Needed: 300 a year of the hinge pin for a pallet truck's hand-steering bar. Measured from the truck's centre plane, two fixed steel plates with 12 mm bores stand at 33 to 39.35 mm on each side. Between them turns the bar's sleeve, 65 mm long, with a PTFE-lined bush of 12 mm bore and 10 mm length in each end. The bar folds through 80°, many times a day. When someone leans on it against its end stop, the hinge takes about 3.1 kN, half at each bush. A cover's walls lie 66 mm out on both sides; to fit or draw the pin, the cover is unscrewed and slid up the bar's stem, clear of the hinge. The pin must go in from one side and come out again for service.

The fixed bores and bushes set a 12 mm pin; what remains is strength, wear and how it stays in.

Each bush passes 1.55 kN to a plate whose middle lies 8.7 mm further out. That is 13 500 N mm on a section modulus of 170 mm³, or 80 MPa. The bush itself sees 1550/(12 × 10) = 13 MPa. Both are modest, so wear decides the material: 42CrMo4, turned, hardened and ground to 11.96 mm, gives the lining a hard, smooth partner.

A head, 18 mm across and 3 mm thick, stops against one plate. Beyond the other plate a groove 11.5 mm in diameter takes a standard circlip. The plates measure 78.7 mm over their outer faces and the groove starts at 79.5 mm, which leaves 0.8 mm for coating and welding error. With its chamfered end the pin is 86.6 mm long, well inside the cover.

The model, in build123d:

```python
"""Tiller pin."""

from build123d import *

PLATE_6 = 6.35
PLATE_13 = 12.7
PLATE_19 = 19.05
PLATE_25 = 25.4
CIRCLIP = {6: (5.7, 0.7), 12: (11.5, 1), 20: (19, 1.2), 25: (23.9, 1.2)}  # DIN 471: groove, thickness
FIT = 0.04  # taken off a shaft that runs or slips in its bore
PLAY = 0.8  # between pieces that are welded or bent, and coated before they meet
SHIM_PACK = 3
SLEEVE_L = 65
YOKE_X = SLEEVE_L / 2 + 0.5
CLEVIS_GAP, ROD_GAP = 20 + 2 * SHIM_PACK, PLATE_25 + 1
CLEVIS_W, ROD_CLEVIS_W = CLEVIS_GAP + 2 * PLATE_13, ROD_GAP + 2 * PLATE_13
RAM_EYE_W = 36
RIB_X = RAM_EYE_W / 2 + 0.5
RIB_OUT = RIB_X + PLATE_13
LINK_X = RIB_OUT + 0.5
LINK_SPAN = 2 * (LINK_X + PLATE_19) + 0.2
TINE_W = 150


def outline(*corners):
    """A polygon; a corner (u, v, r) is rounded to r."""
    with BuildSketch() as shape:
        Polygon(*[corner[:2] for corner in corners], align=None)
        for u, v, radius in (corner for corner in corners if len(corner) > 2):
            fillet(shape.vertices().sort_by_distance((u, v, 0))[0], radius)
    return shape.sketch


def pin_profile(size, grip):
    """A headed pin: the head lies below z = 0, the circlip's groove just beyond the grip."""
    groove, clip = CIRCLIP[size]
    r, start, end = (size - FIT) / 2, grip + PLAY, grip + PLAY + clip + 3.1
    return [(0, -3), (size / 2 + 2.5, -3), (size / 2 + 3, -2.5), (size / 2 + 3, 0), (r, 0), (r, start), (groove / 2, start), (groove / 2, start + clip + 0.1),
            (r, start + clip + 0.1), (r, end - 1), (r - 1, end), (0, end)]


PINS = {"Clevis pin": (20, CLEVIS_W), "Ear pin": (25, ROD_CLEVIS_W), "Ram pin": (20, 2 * RIB_OUT), "Link pin": (25, LINK_SPAN), "Arm pin": (25, TINE_W + SHIM_PACK), "Tiller pin": (12, 2 * (YOKE_X + PLATE_6))}
profile = pin_profile(*PINS["Tiller pin"])

with BuildPart() as piece:
    with BuildSketch(Plane.XZ):
        add(outline(*profile))
    revolve(axis=Axis.Z)

result = piece.part
```
